- Back and sides of a hand pipette's grip; passes the hand's force to the frame inside.
- Datum: pipette axis, z = 0 at the grip's foot, +y toward the palm.
- Frame flange, z 14 to 16: oval, 24.5 wide, 13.5 to the front, 13.3 to the back but cut flat at 12.9, a 2.6 notch at each side against twisting. It pushes up with 90 N.
- Frame catch: 5 wide, faces down at z 31.05, reaches y 12.9.
- Frame collar, z 81.7 to 83.2, centres the back: 21.5 wide, to y 11.9.
- A 23.8 tube slides inside the foot, up to z 12.
- Front cover, flush outside (25 wide at z 48), meets it at (y, z) −11, 22; −9, 27; −10.3, 50; −10.4, 74; −8.5, 81; −3, 83.5; 30, 87.5. Below z 20.5 the grip closes round the front.
- Removable hatch at the back, centre z 38: 14.84 × 13.84 plug, 17 × 16 plate.
- Steam at 121 °C, 70% ethanol. 40,000 a year.

The shell has to carry a 90 N push, stay put on the frame and bear steam. Glass-filled polypropylene is stiff enough, cheap, and stands both steam and ethanol.

An internal ledge at z 16 sits on the frame's flange. Their overlap is roughly 40 mm², so 90 N gives about 2 MPa. Two 2.5 mm keys under the ledge enter the flange's notches and take the twist.

The lower edge of the hatch opening also serves as the snap: it springs over the frame's catch and lies 0.05 mm under it. No separate hook is needed.

It is injection moulded in front and back halves, with one core drawn out through the foot. The bore is therefore wide below the ledge, and above it narrows upward by 0.0095 mm per mm on the radius. The foot's wall is about 1.2 mm, which leaves room for the sliding tube.

The hatch lies in a seat 1 mm deep with 0.08 mm clearance on each side. A scoop above it lets a nail in.

CAD program (CadQuery, mm):

```python
"""Shell."""

import math
import cadquery as cq

RUN = 0.16
HANDLE_H = 96.5
HANDLE = [  # height, half width, front, back, fullness of the front
    (0, 13.6, 14.9, 14.6, 2.1), (12, 13.7, 14.9, 14.6, 2.1), (24, 13.4, 15, 14.5, 2.25), (36, 12.8, 15, 14.3, 2.45), (48, 12.5, 15, 14.1, 2.6),
    (60, 12.55, 15, 14.1, 2.6), (72, 12.55, 15, 14.1, 2.6), (84, 12.3, 15, 13.8, 2.6), (HANDLE_H, 12.1, 15, 13.5, 2.6)]
SEAM = [(-11, 22), (-9, 27), (-10.3, 50), (-10.4, 74), (-8.5, 81), (-3, 83.5), (30, 87.5)]  # y, z between cover and shell
PANEL_Z = 20.5
PANEL_END_R = 22
HATCH_W = 15
HATCH_H = 14
HATCH_Z = 38
HATCH_T = 1
HATCH_LAP = 1
KEY_W = 2.5
FLANGE_Z = 14
LEDGE_Z = 16


def polar(r, angle):
    return r * math.cos(math.radians(angle)), r * math.sin(math.radians(angle))


def oval(z, half, front, back, full=2.0):
    """The handle's section: an ellipse behind, fuller in front."""
    points = []
    for angle in range(90, 450, 15):
        c, s = polar(1, angle)
        depth, n = (back, 2) if s > 0 else (front, full)
        r = (abs(c / half) ** n + abs(s / depth) ** n) ** (-1 / n)
        points.append(cq.Vector(r * c, r * s, z))
    return cq.Wire.assembleEdges([cq.Edge.makeSpline(points, periodic=True, parameters=list(range(25)))])


def loft(*sections):
    return cq.Workplane(obj=cq.Solid.makeLoft(list(sections)))


def rounded(w, h, radius):
    """A block with rounded corners, from inside the handle out through its back."""
    return (
        cq.Workplane("XZ", origin=(0, 6, HATCH_Z))
        .rect(w, h)
        .extrude(-10)
        .edges("|Y")
        .fillet(radius)
    )


def handle_body():
    return loft(*[oval(*row) for row in HANDLE])


def cover_side(gap=0.0):
    """All that lies in front of and above the seam."""
    points = [(y - gap / 2, z + gap) for y, z in SEAM]
    side = (
        cq.Workplane("YZ")
        .spline(points[:2], tangents=[(1, 0.8), (0, 1)])
        .spline(points[1:4], tangents=[(0, 1), (0, 1)])
        .spline(points[3:6], tangents=[(0, 1), (1, 0.15)])
        .lineTo(*points[-1])
        .lineTo(points[-1][0], 120)
        .lineTo(-35, 120)
        .lineTo(-35, 3)
        .close()
        .extrude(35, both=True)
    )
    panel = (  # the panel's rounded end
        cq.Workplane("XZ", origin=(0, 0, PANEL_Z + gap + PANEL_END_R))
        .moveTo(-40, 0)
        .lineTo(-PANEL_END_R, 0)
        .threePointArc((0, -PANEL_END_R), (PANEL_END_R, 0))
        .lineTo(40, 0)
        .lineTo(40, 90)
        .lineTo(-40, 90)
        .close()
        .extrude(40, both=True)
    )
    return side.intersect(panel)


MOUTH = (12.35, 13.6, 13.4, 2.15)  # the shell's bore under its ledge
ROOM = (11.5, 13.2, 12.6, 2.3)  # and above it


def grown(sizes, by):
    return (*[size + by for size in sizes[:3]], *sizes[3:])


def flange_keys():
    """Two keys under the shell's ledge take the torque of the lower unit."""
    return (
        cq.Workplane("XY", origin=(0, 0, FLANGE_Z))
        .pushPoints([(side * (ROOM[0] + 1), 0) for side in (-1, 1)])
        .box(2, KEY_W, LEDGE_Z - FLANGE_Z, centered=(True, True, False))
    )


def room_section(z):
    """The shell's drafted bore at a height above its ledge."""
    return oval(z, *grown(ROOM, -0.0095 * (z - LEDGE_Z)))


def shell_room():
    return (
        loft(oval(-1, *grown(MOUTH, 0.16)), oval(LEDGE_Z, *MOUTH))
        .union(loft(room_section(LEDGE_Z), room_section(90)))
        .cut(flange_keys())
    )


def hatch_outside(more=0.0):
    """All within the hatch's outline that lies outside its seat."""
    return rounded(HATCH_W + 2 * HATCH_LAP + more, HATCH_H + 2 * HATCH_LAP + more, 2).cut(
        handle_body().translate((0, -HATCH_T, 0))
    )


def nail_scoop():
    """It slopes down the shell and in under the hatch's upper edge."""
    edge = HATCH_Z + HATCH_H / 2 + HATCH_LAP
    return (
        cq.Workplane("XZ")
        .polyline([
            (9.5, edge - 1.3), (9.5, edge + 0.2), (10.85, edge + 0.2), (12.6, edge + 4),
            (12.6, edge + 0.05), (11.6, edge + 0.05), (11, edge - 1.3)])
        .close()
        .revolve(34, (0, 0, 0), (0, 1, 0))
        .rotate((0, 0, 0), (0, 0, 1), 73)
        .translate((0, 1.9, 0))
    )


result = (
    handle_body()
    .cut(cover_side())
    .cut(shell_room())
    .cut(rounded(HATCH_W, HATCH_H, 1))  # opening and seat for the hatch
    .cut(hatch_outside(RUN))
    .cut(nail_scoop())
)
```
